In a robot's wrist a 5 mm lead coils inside a round stub, directly above the side of a servo motor. Without a floor the moving turns can drop into the gaps beside the motor. Design that floor.

Datum: the stub's axis, on the motor's flat side; x toward the rear, z up. The flat side ends 7 mm behind the axis. The stub's bore is 44.5 mm and ends 4 mm above the motor. The lowest turn's underside runs 3.5 mm above the motor.

A cable tie mount, 12 mm square, is bonded to the motor at (−17, 0). From it the lead splits, and its branches go down to the motor's plugs in the quarter ahead of the axis and above the mount. Both must stay open.

The motor's side gets hot, up to about 100 °C, and there is no room or thread for screws. The coil rubs lightly on the floor as the wrist swings. 1,500 a year.

Only 3.5 mm lie between motor and coil, so the floor is a flat disc 2 mm thick, which leaves 1.5 mm under the lowest turn. It is laser cut from 5052 aluminium. That stands the motor's heat, and anodising gives the lead a hard, smooth surface to rub on. It is bonded to the motor's side with heat-resistant epoxy. Its last 15 mm reach out behind the flat, which 2 mm of aluminium bears easily under a light rub.

The disc is 43.5 mm across, so it goes in through the 44.5 mm bore. It leaves a gap of 2 mm below the bore's end, far too little for the lead to enter.

A notch takes away the quarter toward the tool. It starts 1 mm below the tie mount and 1.5 mm behind it, then widens upward to the axis, where the branches turn down to their plugs. Its inner corners are rounded to 2 mm, and so are the two where it meets the disc's rim. The turns pass over those two, and a plain cut would leave them as sharp points of about 71° and 90°. All edges are broken after cutting, because the lead moves over them.

The model, in build123d:

```python
"""J5 cable floor. It closes the wrist's stub under the coil. The tie mount and the leads to the motor lie in its notch.

The origin is on the stub's axis, x is toward the rear and y is up. The coil's side is z = 0, the motor's side z = 2.
"""

import math
from build123d import *

LEAD_IN = 0.5
PITCH = {2: 0.4, 3: 0.5, 4: 0.7, 5: 0.8, 6: 1, 8: 1.25}  # ISO 261
LID_T = 2
J5_STUB_BORE = 44.5
J5_FLOOR_NOTCH = [(-30, -7), (-9.5, -7), (-9.5, 10), (0, 16), (0, 30), (-30, 30)]


def plane(axis, at):
    """The plane square to an axis. Points on it are (y, z) for X, (x, z) for Y and (x, y) for Z."""
    return {"X": Plane.YZ.offset(at), "Y": Plane.XZ.offset(-at), "Z": Plane.XY.offset(at)}[axis[-1]]


def sign(way):
    return -1 if way[0] == "-" else 1


def toward(way):
    return Vector(*(sign(way) * (way[-1] == axis) for axis in "XYZ"))


def spot(way, at, point=(0, 0), turn=0):
    """A place on a plane, with its z along way and its x turned from the plane's."""
    base = plane(way, at)
    x_dir = base.x_dir * math.cos(math.radians(turn)) + base.y_dir * math.sin(math.radians(turn))
    return Plane(base.from_local_coords(point), x_dir=x_dir, z_dir=toward(way)).location


def circles(d, points=((0, 0),)):
    with BuildSketch() as sketch:
        with Locations(*points):
            Circle(d / 2)
    return sketch.sketch


def polygon(points, radius=0, grow=0):
    area = sum(a[0] * b[1] - b[0] * a[1] for a, b in zip(points, points[1:] + points[:1]))
    with BuildSketch() as sketch:
        Polygon(*(points if area > 0 else points[::-1]), align=None)
        if grow:
            offset(amount=grow, kind=Kind.INTERSECTION)
        if radius:
            fillet(sketch.vertices(), radius)
    return sketch.sketch


def turned(profile):
    """A solid of revolution about z, from (diameter, z) points."""
    with BuildPart() as part:
        revolve(Plane.XZ * polygon([(d / 2, z) for d, z in profile]), Axis.Z)
    return part.part


def predrill(feature):
    """Diameter of the drill before a tap or reamer, and how much deeper it goes."""
    d, beyond = (feature.d - PITCH[feature.d], 2 * PITCH[feature.d]) if feature.kind == "tap" else (feature.d - 0.2, 1)
    return round(d + 0.001, 1), 0 if feature.other else beyond


def machine(features):
    """Cuts the features out of the part that is being built."""
    tools = []
    for f in features:
        depth, d, tilt = abs(f.top - f.bottom), f.d, Rot(0, f.tilt, 0)
        if f.shape:
            tools += [tilt * Solid.extrude(plane(f.way, f.bottom) * face, toward(f.way) * depth) for face in f.shape.faces()]
            continue
        wall = [(d, 0), (d, -depth)]
        if f.kind == "seat":
            wall = [(d + 2 * LEAD_IN, 0), (d, -LEAD_IN), (d, -depth)]
        if f.kind == "drill" and f.other:
            wall = [(f.other, 0), (d, (d - f.other) / 2), (d, -depth)]
        if f.kind in ("tap", "ream") and not f.other:
            core, beyond = predrill(f)
            wall += [(core, -depth), (core, -depth - beyond)]
        profile = [(0, 0), *wall, (0, wall[-1][1])]
        if f.kind in ("spigot", "step", "ring"):
            profile = [(f.other, 0), (f.other, -depth), (d, -depth)] + ([(d, -LEAD_IN), (d - 2 * LEAD_IN, 0)] if f.kind == "spigot" else [(d, 0)])
        tool = turned(profile).solid()
        tools += [tilt * spot(f.way, f.top, point) * tool for point in f.at]
    add(tools, mode=Mode.SUBTRACT)


sketch = circles(J5_STUB_BORE - 1) - polygon(J5_FLOOR_NOTCH, 2)
thickness = LID_T
features = ()

with BuildPart() as part:
    extrude(sketch, thickness)
    # the coil's turns pass over the two corners where the notch meets the rim
    fillet([e for e in part.edges().filter_by(Axis.Z) if e.center().X < 1 and e.center().length > J5_STUB_BORE / 2 - 1], 2)
    if features:
        machine(features)

result = part.part
```
